The holding brake of a servo motor acts on the shaft through this hub, with up to 13 Nm. Its front face rests on a bearing's inner ring, 33 mm across; from there, the 20 mm shaft has a 6 × 6 × 12 mm key centred at 8.5 mm and a circlip at 17 mm, a fixed plate with a 38 mm bore stands at 5 to 8.6 mm, and the friction disc's steel core at 9.6 to 12.1 mm has an internal involute spline of module 1 with 34 teeth, a pressure angle of 20° and a bore of 32.2 mm. The disc must slide freely by 0.2 mm, and goes on from the rear up to 1 mm off centre; 4,000 hubs are needed a year.

The key sets the material: 13 Nm at 10 mm radius is 1,300 N on 6 × 2.5 mm of flank, or 87 MPa, which C45 bears without hardening. The hub is turned from bar, hobbed, broached for the key and blackened.

It is 17 mm long, so the circlip holds it against the bearing. The first 6 mm are a plain neck of 30 mm, which stays on the inner ring and off the bearing's seal. The spline behind it is 36 mm outside and passes the fixed plate with 1 mm a side. Its teeth are thinned by 0.1 mm so the disc slides. The last 3 mm taper at 45° to 30 mm. The disc's bore is a little over 32 mm, so the cone catches it from 1 mm off centre.

The model, in CadQuery:

```python
"""Brake hub. The cone on the end of its teeth leads the disc on from 1 mm off centre."""

import math
import cadquery as cq

LEAD = 0.5  # lead-in chamfer
PRESSURE_ANGLE = 20
SPLINE_MODULE = 1
SPLINE_TEETH = 34
SPLINE_PLAY = 0.1
SPLINE_D = SPLINE_MODULE * (SPLINE_TEETH + 2)
HUB_BORE, HUB_L, HUB_NECK_D, HUB_NECK_L = 20, 17, 30, 6
HUB_KEY = (6, 12, 3.5, 2.8)  # DIN 6885 A: width, length, depth in the shaft, depth in the hub


def polar(r, angle):
    return r * math.cos(math.radians(angle)), r * math.sin(math.radians(angle))


def tooth_gap(module, teeth, shift, backlash):
    """The space between two involute teeth, lying along X."""
    alpha, pitch = math.radians(PRESSURE_ANGLE), module * teeth / 2
    base, root, top = pitch * math.cos(alpha), pitch + module * (shift - 1.25), pitch + module * (shift + 1.3)
    half_tooth = (module * (math.pi / 2 + 2 * shift * math.tan(alpha)) - backlash) / (2 * pitch) + math.tan(alpha) - alpha

    def flank(r):
        roll = math.acos(min(base / r, 1))
        return polar(r, math.degrees(math.pi / teeth - half_tooth + math.tan(roll) - roll))

    side = [cq.Vector(*flank(base + (top - base) * (k / 5) ** 1.5)) for k in range(6)]
    foot_y = side[0].y - 0.2 * module
    foot = cq.Vector(math.sqrt(root ** 2 - foot_y ** 2), foot_y)
    half = [cq.Edge.makeSpline(side), cq.Edge.makeTangentArc(side[0], side[0] * -1, foot)]
    return cq.Wire.assembleEdges([
        *half,
        cq.Edge.makeLine(foot, cq.Vector(foot.x, -foot.y)),
        *[edge.mirror("XZ") for edge in reversed(half)],
        cq.Edge.makeLine(cq.Vector(side[-1].x, -side[-1].y), side[-1]),
    ])


HUB_SECTION = [(HUB_NECK_D / 2, 0), (HUB_NECK_D / 2, HUB_NECK_L), (SPLINE_D / 2, HUB_NECK_L), (SPLINE_D / 2, HUB_L - (SPLINE_D - HUB_NECK_D) / 2),
               (HUB_NECK_D / 2, HUB_L)]

gap = cq.Solid.extrudeLinear(tooth_gap(SPLINE_MODULE, SPLINE_TEETH, 0, SPLINE_PLAY), [], cq.Vector(0, 0, HUB_L))
gaps = (
    cq.Workplane("XY")
    .polarArray(0, 180 / SPLINE_TEETH, 360, SPLINE_TEETH)
    .eachpoint(lambda loc: gap.moved(loc))
)
keyway = cq.Workplane("XY").box(HUB_BORE / 2 + HUB_KEY[3], HUB_KEY[0], HUB_L, centered=(False, True, False))

hub = (
    cq.Workplane("XZ")
    .polyline([(HUB_BORE / 2, LEAD), (HUB_BORE / 2 + LEAD, 0), *HUB_SECTION, (HUB_BORE / 2, HUB_L)])
    .close()
    .revolve(360, (0, 0, 0), (0, 1, 0))
    .cut(gaps)
    .cut(keyway)
)

result = hub
```
